Liquid containers in a laboratory cabinet stand in sheet trays. The trays' rear ends hang on a wall; design the cross rail under their front ends.

Datum: cabinet floor, centre line. The side walls' inner faces are at x = ±251.6. The trays' undersides lie at z = 60 and end 20 mm in front of the rail's centre line. A drip pan with its rim at z = 45 slides in and out below.

In the worst cabinet two containers of 10.5 kg stand at x = ±92. Stored, each puts 56 N on the rail; one being pulled out puts its whole 103 N there. Leaks of water, ethanol and oil can run over it. Each instrument has two such cabinets, so 500 rails a year.

Only 15 mm lies between trays and drip pan, and the rail has to span 503 mm in it. I use a channel with its flanges down, 30 mm wide and 12 mm high, folded from 1.9 mm DC01. The flat top gives the trays a seat to weld to, and 3 mm stays free above the pan.

With one container pulled out and the other stored, the bending moment under the heavier load is 88 N x 160 mm = 14 N m. The section modulus at the flange edges is 135 mm³, so the stress is 104 MPa, below the 140 MPa at which the softest DC01 may yield. Taken as freely supported, the rail sags about 1.4 mm and still clears the pan.

Its ends meet the side walls and are welded there. It is laser cut, folded and powder coated with the cabinet.

The model, in OpenSCAD:

```openscad
// Bay rail. Its top face is at z = 0, which lies 60 above the cabinet floor; y = 0 is the rail's own centre line.

$fn = 96;

T = 1.21;  // the cabinet's sheet
GT = 1.9;  // the rail's sheet
W = 508;
INSIDE_X = W / 2 - 2 * T;

rail_width = 30;
rail_height = 12;
eps = 0.01;

// An outline with its two top corners rounded, centred on x.
module rounded_top(width, bottom, top, radius) {
    hull() {
        translate([-width / 2, bottom])
            square([width, top - radius - bottom]);
        for (side = [-1, 1])
            translate([side * (width / 2 - radius), top - radius])
                circle(r = radius);
    }
}

// Sheet folded square, open at the bottom.
module channel(width, height, t) {
    difference() {
        rounded_top(width, -height, 0, 2 * t);
        rounded_top(width - 2 * t, -height - eps, -t, t);
    }
}

rotate([90, 0, 90])
    linear_extrude(height = 2 * INSIDE_X, center = true)
        channel(rail_width, rail_height, GT);
```
